Removable cover over the sloping front bay of a garden machine; under it are a radio receiver and a connector.

Positions from the middle of the body's front edge, at the height of its flat top; x forward, z up:
- The body behind is 167 wide, and its sides end at x 0. The bay narrows to 79 at x 173.
- The bay's rim starts at z −14.8, falls forward at 24.7° to x 113.5, then rises at 14.5°.
- Inside the rim a lip stands 4 high, 3 in from the outer face.
- Four M3 threads stand square to a plane that falls 24.7° from x 8, z 0. Their axes meet it at x 28.5, y ±63 and x 78.5, y ±49; their seats lie 2.6 under it.
- A foam strip, 6 × 140 and 1.5 thick, lies under the rear edge on a ledge at z −3.5. It must be pressed to 1 mm.
- Carries no load. Rain and sun. 100 a year, no tooling money.

The seats and the foam ledge settle the wall. With the ledge at −3.5 and the foam at 1 mm, the underside lies at −2.5, so the shell is 2.5 mm thick. Over the screw seats that leaves 0.1 mm for the scatter of a printed slope.

A plain roof would not press the foam to 1 mm in the middle. Soft foam squeezed by a third pushes back with about 30 kPa, or 0.18 N per mm of the strip. Between the rear screws, 126 mm apart, that load would bow the roof's rear edge by some 0.5 mm even if it were clamped at both (rear 48 mm of roof, I about 130 mm⁴, E 1700 MPa). That is the whole squeeze, so the two would share it and the foam would stay at 1.25 mm or more. So a rib runs across the underside, 3 mm thick and 20 mm deep, at x 7 to 10, 1 mm ahead of the foam, and out to y ±70, clear of the lip. With 20 mm of roof its I is about 5500 mm⁴: even resting freely on its two ends, 140 mm apart, it bows by just under 0.1 mm, and the foam comes within 0.1 mm of its 1 mm.

PA12 powder printing fits: filament would leave visible steps on a 24.7° roof, and a mould is out of the question. Bare PA12 yellows and turns brittle in the sun, though, so the outside needs a UV-resistant paint.

The cover follows the rim with a 0.3 mm gap and ends about 139 mm ahead, where the rising rim meets the roof. At the rear it keeps the same gap to the body's sides: with its side walls right against them, a print that comes out a little long would not go down on its seats. Its sides hang down outside the lip, so water runs off over the seam. An 8 mm bevel runs along the roof's side edges and out to the body's corners.

Four countersunk M3 screws hold it, square to the slope. Their heads sit 0.4 mm below the surface, which leaves 0.4 mm of straight hole beneath the cone.

The part in CadQuery (millimetres):

```python
"""Bonnet: the cover over the front bay.

X points forward, Z up, from the ground midway between the machine's axles. The brief's zero, in the middle of the body's front edge at the height of its flat top, is at x 66, z 216.
The nose is the bay and its cover as one body.
"""

from math import cos, hypot, radians, sin, tan
import cadquery as cq

WALL = 2.5  # printed shells
SEAM = 0.3  # gap between printed covers
MID_X, MID_Y, BELLY, TOP = 66, 83.5, 122, 216
END_X = 239
NOSE_Y, NOSE_R, NOSE_BREAK, NOSE_FALL, NOSE_FACET, NOSE_TIP_FACET = 39.5, 14, 74, 24.7, 8, 3.5
BONNET_DROP, BONNET_KNEE_X, BONNET_RISE = 18.5, 179.5, 14.5
BONNET_SCREWS_XY = ((94.5, 63), (144.5, 49))
RIB_X, RIB_Y, RIB_T, RIB_H = 73, 70, 3, 20  # keeps the rear edge straight over the foam
SUNK_HEAD = {3: 6.72, 4: 8.96}
CLEAR = {3: 3.4, 4: 4.5, 5: 5.5}
SIDES = (-1, 1)


def falling(x, z, angle, offset=0):
    """The plane through x, z that falls toward +x, moved along its normal by the offset."""
    s, c = sin(radians(angle)), cos(radians(angle))
    return cq.Plane(origin=(x + offset * s, 0, z + offset * c), xDir=(c, 0, -s), normal=(s, 0, c))


def facet(a, b, c):
    """The plane through three corners, counter-clockwise from above."""
    normal = (cq.Vector(b) - cq.Vector(a)).cross(cq.Vector(c) - cq.Vector(a))
    return cq.Plane(origin=a, normal=normal)


def below(plane):
    """All that lies under a plane."""
    return cq.Workplane(plane).rect(900, 900).extrude(-600)


def half_width(x, inset=0):
    """Half the width of the nose at x."""
    taper = (MID_Y - NOSE_Y) / (END_X - MID_X)
    return MID_Y - taper * (x - MID_X) - inset * hypot(1, taper)


def prism(z, height, r, inset, short):
    """The nose's plan, tapering toward +x, as an upright block."""
    end = END_X - short
    rear, front = half_width(MID_X, inset), half_width(end, inset)
    return (
        cq.Workplane("XY", origin=(0, 0, z))
        .polyline([(MID_X, -rear), (end, -front), (end, front), (MID_X, rear)])
        .close()
        .extrude(height)
        .edges("|Z and >X")
        .fillet(r)
    )


def hull(wall=0):
    """The nose as one solid, or with a wall the room inside it. A bevel runs round its sloping roof."""
    drop = NOSE_FACET * cos(radians(NOSE_FALL)) - 0.4 * wall
    roof = falling(NOSE_BREAK, TOP, NOSE_FALL, -wall)
    eaves = falling(NOSE_BREAK, TOP, NOSE_FALL, -wall - drop)
    crown = prism(
        0, TOP + 20, max(NOSE_R - 0.6 * NOSE_FACET - wall, 2), NOSE_FACET + 0.6 * wall, NOSE_TIP_FACET + wall
    ).intersect(below(roof))
    solid = prism(BELLY + wall, TOP, NOSE_R - wall, wall, wall).intersect(below(eaves))
    sloping = cq.selectors.ParallelDirSelector(roof.zDir)
    rims = [part.faces(sloping).val().outerWire() for part in (solid, crown)]
    bevel = cq.Workplane(obj=cq.Solid.makeLoft(rims, True))
    return solid.union(bevel).intersect(below(cq.Plane(origin=(0, 0, TOP - wall))))


def bonnet_cut(gap):
    """All that lies above the bonnet's seam."""
    seam = lambda x: TOP - BONNET_DROP + gap - (x - NOSE_BREAK) * tan(radians(NOSE_FALL))
    rise = seam(BONNET_KNEE_X) + (END_X - BONNET_KNEE_X) * tan(radians(BONNET_RISE))
    start = MID_X + gap  # gap to the body's sides
    return (
        cq.Workplane("XZ")
        .polyline([(start, seam(start)), (BONNET_KNEE_X, seam(BONNET_KNEE_X)), (END_X, rise), (END_X, TOP + 9), (start, TOP + 9)])
        .close()
        .extrude(MID_Y + 9, both=True)
    )


# the bevel runs out to the body's corner
edge = half_width(NOSE_BREAK)
corner = (
    cq.Workplane("XY", origin=(0, 0, TOP - NOSE_FACET - 1))
    .polyline([(MID_X, 0), (NOSE_BREAK, 0), (NOSE_BREAK, edge), (MID_X, MID_Y)])
    .close()
    .extrude(NOSE_FACET + 1)
    .intersect(
        below(
            facet(
                (NOSE_BREAK, edge, TOP - NOSE_FACET),
                (MID_X, MID_Y, TOP),
                (NOSE_BREAK, half_width(NOSE_BREAK, NOSE_FACET), TOP),
            )
        )
    )
)

rib = cq.Workplane("XY", origin=(RIB_X, 0, TOP - WALL - RIB_H)).box(
    RIB_T, 2 * RIB_Y, RIB_H + 1, centered=(False, True, False)
)

bonnet = (
    hull()
    .union(corner)
    .union(corner.mirror("XZ"))
    .cut(hull(WALL))
    .intersect(bonnet_cut(SEAM))
    .union(rib)  # reaches below the seam, inside the lip
)

COVER_SINK = 0.4
BONNET_SCREWS = [((x - NOSE_BREAK) / cos(radians(NOSE_FALL)), side * y) for x, y in BONNET_SCREWS_XY for side in SIDES]  # along the roof

bonnet = (
    bonnet.copyWorkplane(cq.Workplane(falling(NOSE_BREAK, TOP, NOSE_FALL)))
    .pushPoints(BONNET_SCREWS)
    .hole(SUNK_HEAD[3] + 0.6, COVER_SINK)
)
bonnet = (
    bonnet.copyWorkplane(cq.Workplane(falling(NOSE_BREAK, TOP, NOSE_FALL, -COVER_SINK)))
    .pushPoints(BONNET_SCREWS)
    .cskHole(CLEAR[3], SUNK_HEAD[3], 90, WALL)
)

result = bonnet
```
